Each wheel of a 20 t rail cart runs between two bearing housings, and each housing needs a true seat in the welded girder. The housing has a 146 mm f7 spigot and a 210 mm round flange, cut flat below, held by six M10 screws on an 85 mm radius, at -10 to 190 degrees in steps of 40. It must enter from below with its wheel. The girder wall is 12 mm thick with a 20 mm plate behind it; the flange's seat lies 2 mm outside the wall, and the wheel turns 54 mm inward from that seat. The load is 52 kN, pressing the frame down on the spigot. The eight seats of a cart must line up after welding. Yearly need: 240.

Because the load presses the frame down, only the seat's crown has to carry, and the ring can be a horseshoe. Below the centre its flanks run parallel for 15 mm, then flare to 154 mm to lead the spigot in.

It is plasma cut from S355 and finishes 47 mm thick. A 12 mm bevel round the outside makes a groove weld 10 mm deep in the wall, and lies under the housing's flange. At the back, 13 mm stands proud for a fillet. Both welds run some 420 mm, so 52 kN stresses them below 10 MPa.

Welding would distort a finished bore. Stock is therefore left on seat and face, and the seats are faced, bored to H7, drilled and tapped in the finished frame. The M10 threads are 23 mm deep.

The model, in build123d:

```python
"""Seat ring, about the wheel's axis: Y is up, its back lies on Z = 0 and the seat for the housing's flange, the cover, on Z = 47."""

import math
from build123d import *

LEAD_IN = 1
COVER_D = 210
SEAT_D = 146
COVER_SCREW_R, COVER_SCREWS, COVER_SCREW_START, COVER_SCREW_STEP = 85, 6, -10, 40  # the flange's screws; angles in degrees
COVER_TAP = 23
COVER_HOLES = [(COVER_SCREW_R * math.cos(a), COVER_SCREW_R * math.sin(a))
               for a in (math.radians(COVER_SCREW_START + k * COVER_SCREW_STEP) for k in range(COVER_SCREWS))]
SEAT_RING_T = 47
SEAT_FOOT = 44
SEAT_BEVEL = 12  # 45 degrees: a groove 10 deep in the web and under the cover; it is welded full, and drawn as cut
SEAT_FLANK, SEAT_MOUTH = 15, 154  # the seat opens downward: short parallel flanks, then a flare that leads the housing in


def ring_outline(gap=0):
    """A seat ring from outside: round like the cover, and cut off below."""
    with BuildSketch() as outline:
        Circle(COVER_D / 2 + gap)
        with Locations((0, -SEAT_FOOT)):
            Rectangle(COVER_D, COVER_D, align=(Align.CENTER, Align.MAX), mode=Mode.SUBTRACT)
    return outline.sketch


def horseshoe(stock=0):
    """A seat ring's outline, with so much left in its seat."""
    flank = [(SEAT_D / 2 - stock, 0), (SEAT_D / 2 - stock, -SEAT_FLANK), (SEAT_MOUTH / 2 - stock, -SEAT_FOOT)]
    with BuildSketch() as outline:
        add(ring_outline())
        Circle(SEAT_D / 2 - stock, mode=Mode.SUBTRACT)
        Polygon(*[(-x, y) for x, y in flank], *reversed(flank), align=None, mode=Mode.SUBTRACT)
    return outline.sketch


with BuildPart() as seat:
    extrude(horseshoe(), SEAT_RING_T)
    chamfer(seat.edges().group_by(Axis.Z)[-1].filter_by(GeomType.CIRCLE).group_by(SortBy.RADIUS)[-1], SEAT_BEVEL)
    rim = seat.edges().group_by(Axis.Z)[-1]
    chamfer([e for e in rim if abs((e @ 0).X) + abs((e @ 1).X) < SEAT_MOUTH], LEAD_IN)
    with Locations((0, 0, SEAT_RING_T)), Locations(*COVER_HOLES):
        Hole(5, COVER_TAP)  # M10
        Hole(4.25)

result = seat.part
```
